This part joins the gear of a robot's wrist joint to the next link. Measure from the seam with that link, positive toward the gear.

**Link side:** a 44 mm bore for centring; two 3 mm dowels on radius 24.6 mm; a V-clamp, 12 mm wide over the seam, that grips 60 mm rims, straight for 2.2 mm, with 30° flanks and 53 mm necks.

**Gear side:** a flat face at +7.7 mm with a 16 mm centring bore, open to +23.7 mm. On radius 15 mm it has eight M3 threads and, between every second pair, four 3 mm dowel holes.

**Middle:** a cable tube with a 9.54 mm end, 15 mm long, is held here and nowhere else. It runs 67 mm on through a spinning shaft with 0.29 mm of room all round. A wire guide with a 4 mm long spigot of 9.6 mm enters from the link side.

Torque is 28 Nm at peak and 70 Nm in a crash. We need 8,000 a year.

The cable tube is the hard customer: it is held at one end, stands out 67 mm and has 0.29 mm of room in the spinning shaft. So the flange gets a long hub, bored 9.5 mm over 19.5 mm. That takes the tube's 15 mm seat and the wire guide's 4 mm. The hub's root, 15.97 mm across, is also the pilot in the gear, so bore and pilot can be turned in one chucking.

I forge it in 6061-T6 and turn it all over, because the V-rim and the 6 mm web carry the full joint torque. Eight M3 screws clamp the web to the gear, with their heads sunk inside the link-side pilot. Four dowels take over if the screws slip: 70 Nm / (4 × 0.015 m) = 1.2 kN each.

The 43.9 mm pilot stands 2.5 mm into the link. Its 0.05 mm of play all round leaves the final location to the two dowels.

The model, in FreeCAD:

```python
"""Small output flange. Z runs along the joint's axis toward the gear; the seam with the next link is at Z = -52.7."""

import FreeCAD as App
import Part
from FreeCAD import Vector
from math import cos, hypot, radians, sin, tan

out = -52.7
rim_d, neck_d, rim_tip, port_d, pilot, dowel_d, dowel_r = 60, 53, 2.2, 44, 2.5, 3, 24.6
web, out_m, out_n, out_r, out_pilot_d = (-51, -45), 3, 8, 15, 16
gear = (-39, -28, -24, -16)
tube_seat_d = 9.5
nose_seal = (14, 20, 3)
FIT = 0.03  # a pilot's clearance, off the spigot
PORT_FIT = 0.1  # likewise at the V-rims, which their dowels centre
MILL_RUNOUT = 0.52
BREAK = 0.4  # chamfer on edges and lead-ins
DOWEL_ANGLES, FLANGE_DOWEL_ANGLES = (45, 225), (0, 90, 180, 270)
FLANK = 30  # of the V-rims
CLEAR = {2: 2.4, 3: 3.4, 4: 4.5, 6: 6.6}
nose_z = gear[1] + 2 - nose_seal[2]
tube_seat_top = nose_z - 2.5


def slope(length, angle):
    return abs(length) * tan(radians(angle))


def polar(r, angle, z=0):
    return Vector(r * cos(radians(angle)), r * sin(radians(angle)), z)


def spread(count):
    return [(k + 0.5) * 360 / count for k in range(count)]


def corners(points):
    """A closed outline in which a third number chamfers that corner."""
    flat = []
    for before, p, after in zip(points[-1:] + points[:-1], points, points[1:] + points[:1]):
        if len(p) > 2:
            flat += [tuple(p[i] + (q[i] - p[i]) * p[2] / hypot(q[0] - p[0], q[1] - p[1]) for i in (0, 1)) for q in (before, after)]
        else:
            flat.append(p)
    return flat


def turned(points):
    profile = [Vector(x, 0, z) for x, z in corners(points)]
    face = Part.Face(Part.makePolygon(profile + profile[:1]))
    return face.revolve(Vector(0, 0, 0), Vector(0, 0, 1), 360)


def plain(at, along, d, depth):
    return dict(at=at, along=Vector(*along), d=d, depth=depth, drill=d, drill_depth=depth)


def reamed(at, along, d, depth, runout=MILL_RUNOUT):
    return dict(at=at, along=Vector(*along), d=d, depth=depth, drill=d - 0.2, drill_depth=depth + runout)


def drill(part, holes):
    """Cuts holes, each with its drill's point, into the part."""
    bits = []
    for h in holes:
        step = [(h["drill"] / 2, h["depth"]), (h["drill"] / 2, h["drill_depth"])] if h["drill"] < h["d"] else []
        bit = turned([(0, -0.5), (h["d"] / 2, -0.5), (h["d"] / 2, h["depth"]), *step, (0, h["drill_depth"] + 0.3 * h["drill"])])
        bit.Placement = App.Placement(h["at"], App.Rotation(Vector(0, 0, 1), h["along"]))
        bits.append(bit)
    return part.cut(bits)


def v_rim(face, way):
    """A V-rim from the edge of its face back to its neck; way points from the face into the piece."""
    return [(rim_d / 2, face, BREAK), (rim_d / 2, face + way * rim_tip), (neck_d / 2, face + way * (rim_tip + slope(rim_d - neck_d, FLANK) / 2))]


def dowel_holes(face, way):
    return [reamed(polar(dowel_r, a, face), (0, 0, way), dowel_d, dowel_d) for a in DOWEL_ANGLES]


def flange_outline():
    """Its hub is the gear's pilot at its root, and reaches on into the cup as a long seat for the cable tube."""
    face, (front, back), seat, top = out, web, tube_seat_d / 2, tube_seat_top
    spigot, hub = (port_d - PORT_FIT) / 2, (out_pilot_d - FIT) / 2
    return [(spigot - 2.5, face - pilot, BREAK), (spigot, face - pilot, BREAK), (spigot, face), *v_rim(face, 1), (neck_d / 2, back, BREAK), (hub, back), (hub, back + pilot), (hub - 0.5, back + pilot + 1),
            (hub - 0.5, top, BREAK), (seat, top, 0.3), (seat, front, BREAK), (spigot - 2.5, front)]


def drive_dowel_holes(way):
    """The pilot centres the output flange and its screws clamp it. Four spring dowels clock it; they shear at 675 Nm (wrists 228), above the gear's momentary torque."""
    return [reamed(polar(out_r, a, web[1]), (0, 0, way), dowel_d, dowel_d) for a in FLANGE_DOWEL_ANGLES]


def flange_holes():
    screws = [plain(polar(out_r, a, web[1]), (0, 0, -1), CLEAR[out_m], web[1] - web[0] + 0.5) for a in spread(out_n)]
    return {"face": dowel_holes(out, 1), "back": screws + drive_dowel_holes(-1)}


piece = turned(flange_outline())
for holes in flange_holes().values():
    piece = drill(piece, holes)

result = piece
Part.show(result)
```
